This piston opens a valve on 0.35 to 0.5 MPa of air against 359 N of springs and up to 55 N from a diaphragm, up to 20 times a minute. Heights start at its lower end, where the diaphragm's shoulder bears and an M6 × 1 stud, 14.5 mm long with its first 5.3 mm unthreaded, screws in. With the valve shut, a 12 mm guide spans 6 to 18.5, a 42 mm bore runs upward from 18.5, and a second 12 mm guide spans 32 to 42.5; its lower face must stop the piston after 4 mm, with up to 515 N. Two nested springs, 32 mm outside and 18.6 mm inside, stand 30 and 29 mm long under seats at 55 and 54. A hand screw may press and turn on the upper end. Below the bore, a pocket 6.5 mm wide, 18 mm off the axis, can hold the piston from turning. Yearly need: 10,000.

The air acts on 42 mm less the 12 mm rod, 1272 mm², which gives 445 N at 0.35 MPa. That exceeds the springs by 86 N, of which the diaphragm takes up to 55 N, so seal drag must stay low: the O-ring grooves give only about 12% squeeze, and the greased rings drag about 30 N. The 1 N left covers no scatter in the springs, so a pair that pushes with more than 359 N at full lift must be turned away, and opening at 0.35 MPa is still to be tried.

PVDF is moulded to shape; disc and upper rod are then turned and the three grooves cut, so no parting line crosses a seal. Disc and upper rod run 0.2 mm under their bores; the lower rod narrows further by its draft.

The disc is 7 mm thick, from 21 to 28, which leaves 2.5 mm below it for wear and 4 mm of lift above. A 3 mm recess in its top seats both springs at 25; its 14.6 mm hub meets the stop.

A finger 6 mm wide and 8.3 mm long enters the pocket and is still 1.8 mm deep in it at full lift. The upper rod is cored in the mould and the lower one drilled and tapped afterwards, with 2.5 mm left solid between.

The part in CadQuery (millimetres):

```python
"""Piston."""

import cadquery as cq

DRAFT = 0.5
CORE_DRAFT = 1
WALL = 3
PLAY = 0.2  # on the diameter, off the shaft
STUD_D = 6
SHANK_L = 3.7
BORE = 42
ROD_D = 12
DISC_AT, DISC_H, PISTON_L, ROD_CHAMFER = 21, 7, 38, 0.6
SPRING_SEAT_D, SPRING_HUB_D, SPRING_SEAT_H = 32.8, 14.6, 3
FINGER_T = 2.5
FINGER_W = 6
FINGER_L = 8.3
FINGER_X = -18
ROD_CORE, UPPER_CORE_L, ROD_TAPPED, ROD_CORE_L = 5, 14.5, 16.5, 21
DISC_GROOVE_D, DISC_GROOVE_W, ROD_GROOVE_D, ROD_GROOVE_W = 36.8, 3.8, 8.6, 2.65  # 12% squeeze as stretched; greased, they drag about 30 N
DISC_GROOVE_AT, ROD_GROOVES_AT = DISC_AT + DISC_H / 2, (11, 35)
DISC_TOP = DISC_AT + DISC_H


def up(z):
    return cq.Workplane("XY", origin=(0, 0, z))


def down(z):
    return cq.Workplane(cq.Plane(origin=(0, 0, z), xDir=(1, 0, 0), normal=(0, 0, -1)))


def piston_blank(stock=0.0):
    """The piston before its grooves and lower bore are cut.

    With stock 0 the disc's rim and the upper rod have their turned size; more gives them as moulded, with draft.
    """
    rod = (ROD_D - PLAY) / 2
    draft = DRAFT if stock else 0
    disc = up(DISC_AT).circle((BORE - PLAY) / 2 + stock).extrude(DISC_H, taper=draft)
    spring_hub = down(DISC_TOP).circle(SPRING_HUB_D / 2).extrude(SPRING_SEAT_H, taper=-CORE_DRAFT)
    spring_seat = (
        down(DISC_TOP)
        .circle(SPRING_SEAT_D / 2)
        .extrude(SPRING_SEAT_H, taper=CORE_DRAFT)
        .cut(spring_hub)
    )
    upper_rod = up(DISC_AT).circle(rod + stock).extrude(PISTON_L - DISC_AT + stock, taper=draft)
    lower_rod = down(DISC_AT).circle(rod).extrude(DISC_AT, taper=DRAFT)
    finger = (
        down(DISC_AT)
        .center(FINGER_X, 0)
        .slot2D(FINGER_W, FINGER_T, 90)
        .extrude(FINGER_L, taper=DRAFT)
    )
    upper_core = down(PISTON_L + 1).circle(ROD_CORE / 2).extrude(UPPER_CORE_L + 1, taper=DRAFT)
    return (
        disc.cut(spring_seat)
        .union(upper_rod)
        .union(lower_rod)
        .union(finger)
        .cut(upper_core)
    )


grooves = (
    cq.Workplane("XZ")
    .pushPoints([((DISC_GROOVE_D + WALL) / 2, DISC_GROOVE_AT)])
    .rect(WALL, DISC_GROOVE_W)
    .pushPoints([((ROD_GROOVE_D + WALL) / 2, z) for z in ROD_GROOVES_AT])
    .rect(WALL, ROD_GROOVE_W)
    .pushPoints([((ROD_D - PLAY) / 2, z) for z in (0, PISTON_L)])  # lead-ins for the O-rings
    .polygon(4, 2 * ROD_CHAMFER)
    .revolve(360, (0, 0, 0), (0, 1, 0))
)

stud_bore = (
    cq.Workplane("XZ")
    .polyline(
        [
            (0, 0),
            ((STUD_D + PLAY) / 2, 0),
            ((STUD_D + PLAY) / 2, SHANK_L + PLAY),
            (STUD_D / 2, SHANK_L + PLAY),
            (STUD_D / 2, ROD_TAPPED),
            (ROD_CORE / 2, ROD_TAPPED),
            (ROD_CORE / 2, ROD_CORE_L),
            (0, ROD_CORE_L),
        ]
    )
    .close()
    .revolve(360, (0, 0, 0), (0, 1, 0))
)

piston = piston_blank().cut(grooves).cut(stud_bore)

result = piston
```
